Spray nozzles hang on a light rod under each motor of a crop-spraying drone. Hirers fly them into plants and set them down on rough ground. This part links the rod to its bracket. It must let the rod swing aside in any direction and bring it back plumb.

Heights are from the underside of the motor clamp, downward:

- Bracket: a round bore from 0 to 29 mm, between 20.1 and 20.5 mm wide.
- Rod: 14 mm outside, upper end at 42 mm, running on down.
- The nozzles' lowest point is at 245 mm.
- Both neighbours can be bonded to. No liquid passes through this part, as the hose runs beside it.

It sees sun, rain and spray drift. A drone has four, which makes 1,600 a year.

A knock can come from any side, so the joint should bend equally all round. A plain rubber tube does that without a pivot or a spring.

It is 20 mm outside and 14 mm inside, which fits both neighbours with a 3 mm wall. I saw it to 71 mm from extruded EPDM, so it needs no mould.

The length gives 29 mm of bond in the bracket and 29 mm on the rod. Between them, 13 mm of tube is free to flex. That gap also keeps the end of the rod from striking the bracket when it tilts.

EPDM stands sun, ozone and water-based sprays. Oil-based products swell it, so it should be rinsed after those and looked at between hires.

The model, in CadQuery:

```python
"""Rod joint. Rubber: the rod gives way when it strikes a crop or the ground."""

import cadquery as cq

JOINT_D = 20
JOINT_L = 71
ROD_D = 14

result = cq.Workplane("XY").circle(JOINT_D / 2).circle(ROD_D / 2).extrude(JOINT_L)
```
